A submersible's pressure hull gets 1.7 mm shorter at depth, so its stern ring must slide along the two painted beams beside it. Each beam is 30 mm thick and 110 mm high. On either face of the beam there is a gap of 5 mm, to the ring's flat, 45 mm wide, on one side and to the 25 mm heads of two shoulder screws on the other. The piece wanted fills these gaps. The screws are 16 mm across, 30 mm above and below the beam's middle, and pass through slots in the beam 22 mm long. Side loads reach about 1 kN. The beam must never be clamped, and paint may add 0.2 mm a face. Twenty pieces a year, always in seawater.

The pad is a plain bearing that must neither swell much nor need grease. Acetal takes up little water and slides well on paint. It is laser-cut from sheet and then faced, because sheet thickness varies more than this fit allows.

At 4.5 mm it leaves 0.5 mm in each gap. The screws can then be tightened hard on their shoulders while the beam stays free, with room for the paint.

The pad is 40 × 100 mm, just inside the ring's flat and the beam's height. Its 40 mm covers the 22 mm slot with 9 mm to spare at each end, more than the hull's movement. About 3,550 mm² remain round the holes, so 1 kN presses with 0.3 MPa on the ring's side. Under the two screw heads it is 1.8 MPa, still low for acetal. The two holes are 16.3 mm, a loose fit on the screws, which keep the pad in place.

CAD program (CadQuery, mm):

```python
"""Slide pad."""

import cadquery as cq

BEAM_BOLT_Z = 30
SLIDE_PAD = (40, 100, 4.5)
SLIDE_PIN = 16

result = (
    cq.Workplane("XY")
    .box(*SLIDE_PAD, centered=(True, True, False))
    .edges("|Z")
    .fillet(6)
    .faces(">Z")
    .workplane(origin=(0, 0, 0))
    .pushPoints([(0, -BEAM_BOLT_Z), (0, BEAM_BOLT_Z)])
    .hole(SLIDE_PIN + 0.3)
)
```
